In the tip of a plug-in drone arm, a 35.7 mm round seat needs a carrier for the electrical plug that also refuses sockets meant for another arm. Looking at the tip with y up from its centre, the plug's body is 16 x 9 mm with both lower corners cut by 3 mm, its two M3 screws stand 25 mm apart, a 4 mm key reaches in at the top to radius 16.2, and two slots of 6 mm pass through the seat's wall, 37.86 mm in outside diameter, at 210° and 330°. The socket's 3 mm code pin stands 12 mm below the centre, 3.5 mm to the right for arms that turn one way and 3.5 mm to the left for the others, and 400 pieces a year must serve both kinds.

One part has to fit two kinds of arm, and the two pins mirror each other. So everything but the code hole is symmetric left to right, and the disc is simply turned over for the other kind.

It is routed from 2 mm phenolic laminate, which insulates round the plug and needs no tool of its own. The outline is 35.5 mm, 0.1 mm clear of the seat all round. Two tabs, 5.8 mm wide, reach into the wall's slots and keep the disc upright; small reliefs at their roots let them seat fully.

The window follows the plug with its two cut corners, so the plug goes in only one way up. Holes of 4.2 mm take M3 nuts, pressed in from the back once it is settled which face looks out, as their heads would hold the plug off the front. A 5 mm notch at the top lets the key pass. The code hole is 3.6 mm, 0.3 mm clear of its pin, and a pin in any other quarter meets solid plate.

The model, in build123d:

```python
"""Connector disc."""

import math
from build123d import *

GLUE = 0.1  # play round the plug's body, on each side
PLATE = 2  # laminate sheet
CORNER = 1.6  # inside corners of routed plates
KEY_D = 4
CODE_AT = (3.5, 12)
CODE_HOLE_D = 3.6
CODES = [(1, 1), (-1, 1), (1, -1), (-1, -1), (1, -1), (-1, -1)]
DISC_D = 35.5
DISC_NOTCH_R = 15.6
DISC_TAB, DISC_TAB_ANGLES = (18.4, 5.8), (210, 330)  # two tabs keep it upright; either face may look out, for either sense of rotation
PLUG_BODY = (16, 9, 9, 2, 3)
PLUG_PITCH = 25
PRESS_NUT_HOLE = 4.2


def cos(degrees):
    return math.cos(math.radians(degrees))


def keyed(sizes, play=0):
    """An outline of the arm's connector, or the room round it."""
    width, height, _, corner, cut = sizes
    with BuildSketch() as outline:
        Rectangle(width + 2 * play, height + 2 * play)
        chamfer(outline.vertices().group_by(Axis.Y)[0], cut + 2 * play * (1 - cos(45)))
        fillet(outline.vertices(), corner + play)
    return outline.sketch


code = CODES[-1][1]

window, (reach, width) = keyed(PLUG_BODY, GLUE), DISC_TAB
with BuildPart() as disc:
    with BuildSketch():
        Circle(DISC_D / 2)
        with Locations(*[Rot(0, 0, angle) for angle in DISC_TAB_ANGLES]):
            Rectangle(reach, width, align=(Align.MIN, Align.CENTER))
            with Locations(((DISC_D - 1) / 2, 0)), GridLocations(0, width + 2 * CORNER, 1, 2):
                Circle(CORNER, mode=Mode.SUBTRACT)  # reliefs
        with Locations((0, DISC_NOTCH_R + DISC_D / 4)):
            RectangleRounded(KEY_D + 1, DISC_D / 2, CORNER, mode=Mode.SUBTRACT)  # the key passes
        add(window, mode=Mode.SUBTRACT)
        with GridLocations(PLUG_PITCH, 0, 2, 1):
            Circle(PRESS_NUT_HOLE / 2, mode=Mode.SUBTRACT)
        with Locations((CODE_AT[0], code * CODE_AT[1])):
            Circle(CODE_HOLE_D / 2, mode=Mode.SUBTRACT)
    extrude(amount=PLATE)

result = disc.part
```
